The U-shaped hood over a robot's three wrist motors lacks a floor and a rear wall. Supply both.

All positions are from the elbow axis in the arm's middle plane: x forward, y sideways, z up. The U's inner faces are at y −200 and 106, its roof's underside at z 423 with a 2 mm bend radius. Its walls end at z 230 below and at x −152 behind. In front stands the motor plate, its rear face at x 85.

Six leads, 8 mm thick at most, come up through the floor at x 50, y −170, in a split grommet made for a 44 mm hole in 2 mm sheet. The hood has to slide off backward while those leads stay plugged in. Grit and radiant heat come from below. The hood has to keep off most of both but need not be tight: motors and plugs are sealed to IP67. Quantity: 300 a year.

Floor and rear wall meet along one straight edge, so they are one piece of 2 mm DC01, laser-cut with a single bend and welded into the U.

It is 306 mm wide to fit between the walls. The rear wall's outer face is flush with their ends at x −152 and its upper edge is at z 423, with R3 corners that clear the roof's bends. The floor's underside is flush with the walls' lower edges at z 230. It stops at x 84, 1 mm short of the motor plate, so the hood is located by the plate's edges and not by this one.

The 44 mm grommet hole opens into a 26 mm slot that runs out at the front edge. Once the split grommet is out, the leads pass along the slot as the hood moves back. No plug has to be pulled. In front of the fitted grommet the slot stays open, 26 mm wide and about 11 mm long up to the motor plate. Some grit can get in there, and the seals of motors and plugs have to keep it out.

CAD program (build123d, mm):

```python
"""Wrist hood back."""

from build123d import *

X = Vector(1, 0, 0)
Y = Vector(0, 1, 0)
HOOD_T = 2
GROMMET_HOLE = 44
GROMMET_SLOT = 26
MOTOR_PLATE_X = (85, 100)
WRIST_HOOD_BACK = -152
WRIST_HOOD_Y = (-202, 108)
WRIST_HOOD_Z = (230, 425)
WRIST_GROMMET = (50, -170)


def outline(plane, points, radius=0):
    with BuildSketch(plane) as sketch:
        with BuildLine():
            Polyline(*points, close=True)
        make_face()
        if sketch.face().normal_at().Z < 0:
            add(-sketch.face(), mode=Mode.REPLACE)
        if radius:
            fillet(sketch.vertices(), radius)
    return sketch.sketch


def oblong(plane, u, v, radius=0):
    return outline(plane, [(u[0], v[0]), (u[1], v[0]), (u[1], v[1]), (u[0], v[1])], radius)


def slot(plane, start, end, width):
    with BuildSketch(plane) as sketch:
        SlotCenterPoint((Vector(start) + Vector(end)) / 2, end, width)
    return sketch.sketch


def disc(plane, d, centre=(0, 0)):
    with BuildSketch(plane) as sketch:
        with Locations(centre):
            Circle(d / 2)
    return sketch.sketch


def side(y):
    """The plane at y, with sketch axes x and z."""
    return Plane.XZ.offset(-y)


def front(x):
    """The plane at x, with sketch axes y and z."""
    return Plane.YZ.offset(x)


def level(z):
    return Plane.XY.offset(z)


def prism(sketch, way, length, taper=0, mode=Mode.ADD):
    face = sketch.face()
    extrude(face if face.normal_at().dot(way) > 0 else -face, length, taper=taper, mode=mode)


def bent(plane, path, t):
    """The section of a sheet that follows a centre line, with an inside radius of one thickness at each bend."""
    points = [Vector(p) for p in path]
    ways = [(b - a).normalized() for a, b in zip(points, points[1:])]
    normals = [Vector(-w.Y, w.X) for w in (ways[0], *ways, ways[-1])]
    shifts = [(a + b) * (t / 2 / (1 + a.dot(b))) for a, b in zip(normals, normals[1:])]
    left, right = [p + s for p, s in zip(points, shifts)], [p - s for p, s in zip(points, shifts)]
    with BuildSketch(plane) as sketch:
        Polygon(*right, *left[::-1], align=None)
        for k in range(1, len(points) - 1):
            inner, outer = (left[k], right[k]) if ways[k - 1].cross(ways[k]).Z > 0 else (right[k], left[k])
            fillet(sketch.vertices().sort_by_distance(inner)[0], t)
            fillet(sketch.vertices().sort_by_distance(outer)[0], 2 * t)
    return sketch.sketch


PLATE_Y, PLATE_Z = (WRIST_HOOD_Y[0] + HOOD_T, WRIST_HOOD_Y[1] - HOOD_T), WRIST_HOOD_Z[1] - HOOD_T
H = HOOD_T / 2


def pierce(plane, points, d, reach=4):
    """Laser-cut holes through the sheet that lies at the plane."""
    for point in points:
        extrude(disc(plane, d, point), reach, both=True, mode=Mode.SUBTRACT)


def keyhole(plane, centre, edge):
    """The hole for a grommet, with a slot to the sheet's edge."""
    pierce(plane, [centre], GROMMET_HOLE)
    extrude(slot(plane, centre, edge, GROMMET_SLOT), 4, both=True, mode=Mode.SUBTRACT)


low, top = WRIST_HOOD_Z
with BuildPart() as back:
    prism(bent(side(PLATE_Y[0]), [(WRIST_HOOD_BACK + H, top - 10), (WRIST_HOOD_BACK + H, low + H), (MOTOR_PLATE_X[0] - 1, low + H)], HOOD_T), Y,
          PLATE_Y[1] - PLATE_Y[0])
    prism(oblong(front(WRIST_HOOD_BACK), PLATE_Y, (top - 20, PLATE_Z), 3), X, HOOD_T)
    keyhole(level(low), WRIST_GROMMET, (MOTOR_PLATE_X[0], WRIST_GROMMET[1]))

result = back.part
```
